In a pull starter, this part lags behind the turning reel and so pushes two pawls outwards; then the reel drags it along. Heights are from the underside of a fixed screw's flange, towards the engine.

- Screw: shoulder 8 mm, flange 16 mm across. A coil spring, 10.4 mm outside, presses the part up against the flange with 24 N.
- Pawls: opposite, top edges at -0.2 to 0.3 mm height. Their tips swing from 24.4 to 34 mm radius within a sector of 80 degrees each. Pushing both out takes about 15 N mm.
- Reel: boss of 9.4 mm radius, its top at -1.5 mm, needing about 0.5 mm of end play; two stops up to height 0, between 18 and 25 mm radius.
- Engine cup: 60 mm bore, turning round the part.
- Greased; 200,000 a year.

Pressed from 1 mm DC01 and zinc plated, the plate gets all its heights by embossing.

A central dish, 2 mm deep, lies under the screw's flange, with an 8.3 mm hole for the shoulder. Its underside is at -1 mm, which leaves the reel 0.5 mm of end play. The flat plate round it passes at least 0.5 mm over the pawls.

Two opposite tracks are embossed 3 mm deep and reach at least 1.8 mm below the pawls' top edges. Their flanks stand 12 degrees from upright, because shallow ones would let pawls and stops wedge underneath.

Greased, the spring's 24 N gives roughly 25 to 40 N mm of drag at both faces, about twice what the pawls need.

The plate is 53 mm across, 3.5 mm clear of the cup. Its rim is turned down in two arcs. The 80 degree gaps between them leave the pawls' tips free, as the rim ends only 0.2 mm above datum.

The model, in FreeCAD:

```python
"""Friction plate.

Z points towards the engine, from the upper face of the flat plate: 2 mm above the underside of the screw's flange.
"""

from math import atan2, cos, radians, sin, tan

import FreeCAD as App
import Part
from FreeCAD import Vector

PLATE_T = 1
PLATE_R = 26.5
PLATE_HOLE_D = 8.3
DISH_R, DISH_DEPTH, TRACK_R, TRACK_DEPTH, TRACK_STEP_R, TRACK_SLOPE = 9.9, 2, 23, 3, 14, 12
TRACK = [(0, -3.5), (26, -7.8), (26, 7.8), (0, 3.5)]
SKIRT_H, SKIRT_GAP = 1.8, 80

ORIGIN = Vector(0, 0, 0)
Z_AXIS = Vector(0, 0, 1)


def radial(r, angle):
    return Vector(r * cos(radians(angle)), r * sin(radians(angle)), 0)


def upright_edges(shape):
    return [e for e in shape.Edges if e.BoundBox.ZLength > 0.5]


def top_outline(shape):
    return max(shape.Faces, key=lambda f: f.CenterOfMass.z).OuterWire


def fillet_circle(shape, circle_r, fillet_r):
    edges = [
        e for e in shape.Edges
        if isinstance(e.Curve, Part.Circle) and abs(e.Curve.Radius - circle_r) < 0.001
    ]
    return shape.makeFillet(fillet_r, edges)


def plate_form(skin):
    """All that lies under the plate's upper face (skin 0) or its lower face (skin = thickness)."""
    slope = radians(TRACK_SLOPE)
    points = [Vector(x, y, 0) for x, y in TRACK]
    track = Part.Face(Part.makePolygon(points + points[:1])).extrude(Vector(0, 0, 1))
    # the cylinder's seam is turned away from the end of the track
    track = track.common(Part.makeCylinder(TRACK_R, 1).rotated(ORIGIN, Z_AXIS, 90))
    track = track.makeFillet(2.5, [e for e in upright_edges(track) if abs(e.CenterOfMass.y) > 5])

    plan = track.fuse([track.rotated(ORIGIN, Z_AXIS, 180), Part.makeCylinder(DISH_R, 1)]).removeSplitter()
    plan = plan.makeFillet(2.5, [e for e in upright_edges(plan) if abs(e.CenterOfMass.x) < DISH_R])

    outline = top_outline(plan)
    height = 1 + TRACK_DEPTH + skin + 0.1
    offset = tan(slope) + skin / cos(slope)
    mouth = outline.makeOffset2D(offset)
    foot = outline.makeOffset2D(offset - height * tan(slope))
    foot.translate(Vector(0, 0, -height))
    tracks = Part.makeLoft([mouth, foot], True, True)

    # the floor steps down from the dish to the tracks
    r = TRACK_STEP_R - skin * tan(atan2(TRACK_DEPTH - DISH_DEPTH, 1.6) / 2)
    profile = Part.makePolygon([
        Vector(0, 0, -DISH_DEPTH - skin),
        Vector(0, r - 0.8, -DISH_DEPTH - skin),
        Vector(0, r + 0.8, -TRACK_DEPTH - skin),
        Vector(0, 30, -TRACK_DEPTH - skin),
        Vector(0, 30, 2),
        Vector(0, 0, 2),
        Vector(0, 0, -DISH_DEPTH - skin),
    ])
    floor = Part.Face(profile).revolve(ORIGIN, Z_AXIS, 360)
    floor = fillet_circle(floor, r - 0.8, 2.2 - skin)
    floor = fillet_circle(floor, r + 0.8, 1.2 + skin)

    # round the foot of the walls, but not the step across the tracks
    emboss = tracks.common(floor)
    foot_edges = []
    for e in emboss.Edges:
        c = e.CenterOfMass
        if c.z < 0.1 - DISH_DEPTH - skin and (abs(c.y) > 1 or abs(c.x) > TRACK_STEP_R + 3):
            foot_edges.append(e)
    emboss = emboss.makeFillet(0.8 + skin, foot_edges)

    # turned down in two arcs, and flat beyond the tracks
    start, end = radial(PLATE_R + 8, -SKIRT_GAP / 2), radial(PLATE_R + 8, SKIRT_GAP / 2)
    skirt = Part.Face(Part.Wire([
        Part.makeLine(ORIGIN, start),
        Part.Arc(start, Vector(PLATE_R + 8, 0, 0), end).toShape(),
        Part.makeLine(end, ORIGIN),
    ])).extrude(Vector(0, 0, 1))
    skirt.translate(Vector(0, 0, -9))
    rim = Part.makeCylinder(PLATE_R, 1, Vector(0, 0, -9))
    rim = rim.fuse([skirt, skirt.rotated(ORIGIN, Z_AXIS, 180)]).removeSplitter()
    rim = rim.makeFillet(3, [e for e in upright_edges(rim) if abs(e.CenterOfMass.y) > 1])
    rim = top_outline(rim)
    if skin:
        rim = rim.makeOffset2D(-skin)

    form = Part.Face(rim).extrude(Vector(0, 0, 8 - skin))
    form = form.makeFillet(2 - skin, [e for e in form.Edges if abs(e.CenterOfMass.z + skin) < 0.01])
    form = form.cut(emboss)
    mouth_edges = []
    for e in form.Edges:
        c = e.CenterOfMass
        if abs(c.z + skin) < 0.01 and abs(c.x) < 25 and abs(c.y) < 12:
            mouth_edges.append(e)
    return form.makeFillet(1.6 - skin, mouth_edges)


upper, lower = plate_form(0), plate_form(PLATE_T)
plate_h = 2 + TRACK_DEPTH + PLATE_T
plate = Part.makeCylinder(PLATE_R + 0.1, plate_h, Vector(0, 0, 1 - plate_h))
plate = plate.cut(Part.makeCylinder(PLATE_HOLE_D / 2, plate_h, Vector(0, 0, 1 - plate_h)))
# the seam is turned away from the flat ends
plate = plate.rotated(ORIGIN, Z_AXIS, 90)
below_skirt = Part.makeCylinder(PLATE_R + 1, 5, Vector(0, 0, -SKIRT_H - 5))
below_skirt = below_skirt.cut(Part.makeCylinder(PLATE_R - 2, 5, Vector(0, 0, -SKIRT_H - 5)))

result = plate.cut(below_skirt).common(upper).cut(lower).removeSplitter()
Part.show(result)
```
